Design the funnel that leads beans to the burrs of a hand coffee mill and holds the outer burr. Datum: the underside of the dome's flange, on the shaft axis.

- **Wooden top board:** recess 78.6 mm square, corners 8.3 mm, floor at -2; bore 71.5 mm.
- **Dome above:** clamps you with four 3 mm screws on a 66 mm square. You centre it; inside it is 72.6 mm across at +7, widening 0.075 mm per mm downwards.
- **Ring burr below:** top face at -26, mouth 35 mm; its round top is 37.9 mm across and 7 mm high. Two lugs meet you at -33, with 3.5 x 16 mm tapping screws at 24.75 mm either side of the axis, 9 mm of each left for you.

Hold at least 70 cm³ of beans. The ring pushes up with 150 N and, in a jam, turns with 6.4 N m. Food contact, dry. 10,000 a year for three years; keep it light.

Bowl, ring seat and dome centring in one piece call for moulding, and 30,000 pieces pay for the mould. The material is food-grade PBT with 30% glass, stiff enough for the ring's load.

The wall is 2 mm. The floor falls at 40 degrees to a 34.5 mm outlet, slightly smaller than the ring's mouth, so beans meet no ledge. The bowl holds about 92 cm³.

The flange is 78 mm square. One edge is set back 0.8 mm, so that the gate's remnant clears the recess; the rounded corners still centre it. A 7 mm rim fits the dome with 0.1 mm of play all round.

Below, a 38 mm socket takes the ring. The two screw bosses, 7.5 mm across with 3 mm pilot holes 10.5 mm deep, hang outside the bowl, so no screw stands among the beans. A jam puts 6.4 / 0.0495 = 130 N on each. The plastic is thick where they join the bowl and may sink there, out of sight.

The part in FreeCAD (millimetres):

```python
"""Funnel. Its rim centres the dome and its socket the ring burr; the screw bosses hang outside the bowl."""

from math import radians, sin, sqrt, tan

import FreeCAD as App
import Part
from FreeCAD import Vector

SCREW_PITCH = 66
DOME_D = 76
DOME_TOP_D = 74.5
DOME_H = 21.5
DOME_T = 1.5
FLANGE_R = 8
FUNNEL_T, FUNNEL_H, FUNNEL_FLANGE, FUNNEL_HOLE, FUNNEL_ROOT = 2, 26, 78, 4, 0.5
BOWL_D, BOWL_R, BOWL_SLOPE, OUTLET, OUTLET_LAND = 60, 8, 40, 34.5, 1  # the floor falls at 40 degrees
RIM_H, RIM_LIP, RIM_PLAY = 7, 0.8, 0.1  # the funnel's rim centres the dome
GATE_SINK = 0.8  # the flange's gated edge is set back, so the vestige clears the recess; the corners centre it
BOSS_D, BOSS_PILOT, BOSS_DEPTH, MOULD_DRAFT = 7.5, 3, 10.5, 1  # for 3.5 mm tapping screws
DOME_LEAN = (DOME_D - DOME_TOP_D) / 2 / (DOME_H - DOME_T)
RIM_FOOT_R = DOME_D / 2 - DOME_T - RIM_PLAY + DOME_T * DOME_LEAN
RIM_TOP_R = RIM_FOOT_R - RIM_H * DOME_LEAN
RING_D = 38
RING_H = 16
RING_FOOT = 5
LUG_T = 4
SOCKET_D = 42.5
SOCKET_LEAD = 1
BOLT_PITCH = 49.5
SPIGOT_H = RING_H - RING_FOOT - LUG_T
SCREWS = [(x * SCREW_PITCH / 2, y * SCREW_PITCH / 2) for x in (-1, 1) for y in (-1, 1)]
BOLTS = [(x * BOLT_PITCH / 2, 0) for x in (-1, 1)]


def turned(*points):
    """A round piece from its half section, as (radius, height)."""
    section = [Vector(r, 0, z) for r, z in points + points[:1]]
    return Part.Face(Part.makePolygon(section)).revolve(Vector(0, 0, 0), Vector(0, 0, 1), 360)


def rings(shape, *heights):
    """The circular edges around the funnel's axis at the given heights."""
    return [
        e
        for e in shape.Edges
        if isinstance(e.Curve, Part.Circle)
        and any((e.Curve.Center - Vector(0, 0, z)).Length < 1e-4 for z in heights)
    ]


def eared(ear, root, height, grow=0):
    """The outline of the socket and its screw bosses: a circle with an ear for each burr screw."""
    bolt = Vector(BOLT_PITCH / 2, 0, 0)
    reach, hub = SOCKET_D / 2 + root, ear / 2 + root
    x = (bolt.x**2 + reach**2 - hub**2) / (2 * bolt.x)
    centre = Vector(x, sqrt(reach**2 - x**2), 0)  # of the fillet between socket and ear

    socket_r, ear_r, root_r = SOCKET_D / 2 + grow, ear / 2 + grow, root - grow
    on_socket = centre * (socket_r / reach)
    on_ear = bolt + (centre - bolt) * (ear_r / hub)
    inward = (on_socket - centre) + (on_ear - centre)
    on_root = centre + inward * (root_r / inward.Length)

    # ends and midpoints of the arcs, in turn, over half the outline
    half = [on_ear, on_root, on_socket, Vector(0, socket_r, 0)]
    half += [Vector(-p.x, p.y, 0) for p in (on_socket, on_root, on_ear)]
    half.append(Vector(-bolt.x - ear_r, 0, 0))
    points = [Vector(s * p.x, s * p.y, height) for s in (1, -1) for p in half]
    points.append(points[0])
    return Part.Wire([Part.Arc(*points[i:i + 3]).toShape() for i in range(0, len(points) - 1, 2)])


def bowl(wall):
    """The room for the beans, from the funnel's rim down to its outlet, grown by a wall."""
    slope, floor = radians(BOWL_SLOPE), OUTLET_LAND - FUNNEL_H
    foot, wide = OUTLET / 2 + wall / sin(slope), BOWL_D / 2 + wall
    knee = (wide, floor + (wide - foot) * tan(slope))
    body = turned((0, -FUNNEL_H), (foot, -FUNNEL_H), (foot, floor), knee, (RIM_TOP_R - RIM_LIP + wall, RIM_H),
                  (0, RIM_H))
    return body.makeFillet(BOWL_R + wall, rings(body, knee[1]))


outside, inside = bowl(FUNNEL_T), bowl(0)
end, bore = -FUNNEL_H - SPIGOT_H, RING_D / 2 + SPIGOT_H * tan(radians(MOULD_DRAFT))

half_flange = FUNNEL_FLANGE / 2
flange = Part.makeBox(FUNNEL_FLANGE, FUNNEL_FLANGE, FUNNEL_T, Vector(-half_flange, -half_flange, -FUNNEL_T))
flange = flange.makeFillet(FLANGE_R, [e for e in flange.Edges if e.BoundBox.ZLength > FUNNEL_T / 2])
flange = flange.common(
    Part.makeBox(FUNNEL_FLANGE, FUNNEL_FLANGE, 3 * FUNNEL_T,
                 Vector(-half_flange, GATE_SINK - half_flange, -1.5 * FUNNEL_T))
)
rim = turned((0, 0), (RIM_FOOT_R, 0), (RIM_TOP_R, RIM_H), (0, RIM_H))
bosses = Part.makeLoft(
    [eared(BOSS_D, 1, end), eared(BOSS_D, 1, end + FUNNEL_H, FUNNEL_H * tan(radians(MOULD_DRAFT)))],
    True,
    True,
)
pilots = [
    Part.makeCone(BOSS_PILOT / 2, BOSS_PILOT / 2 - BOSS_DEPTH * tan(radians(MOULD_DRAFT)), BOSS_DEPTH,
                  Vector(x, y, end))
    for x, y in BOLTS
]
holes = [Part.makeCylinder(FUNNEL_HOLE / 2, 3 * FUNNEL_T, Vector(x, y, -2 * FUNNEL_T)) for x, y in SCREWS]
socket = turned((0, end), (bore + SOCKET_LEAD, end), (bore, end + SOCKET_LEAD), (RING_D / 2, -FUNNEL_H), (0, -FUNNEL_H))

result = flange.fuse(outside.cut(Part.makeCylinder(DOME_D / 2, RIM_H + 1))).fuse(rim).removeSplitter()
result = result.makeFillet(FUNNEL_ROOT, rings(result, -FUNNEL_T, 0))
result = result.fuse(bosses).cut(inside).cut(socket)
for tool in pilots + holes:
    result = result.cut(tool)
result = result.removeSplitter()
Part.show(result)
```
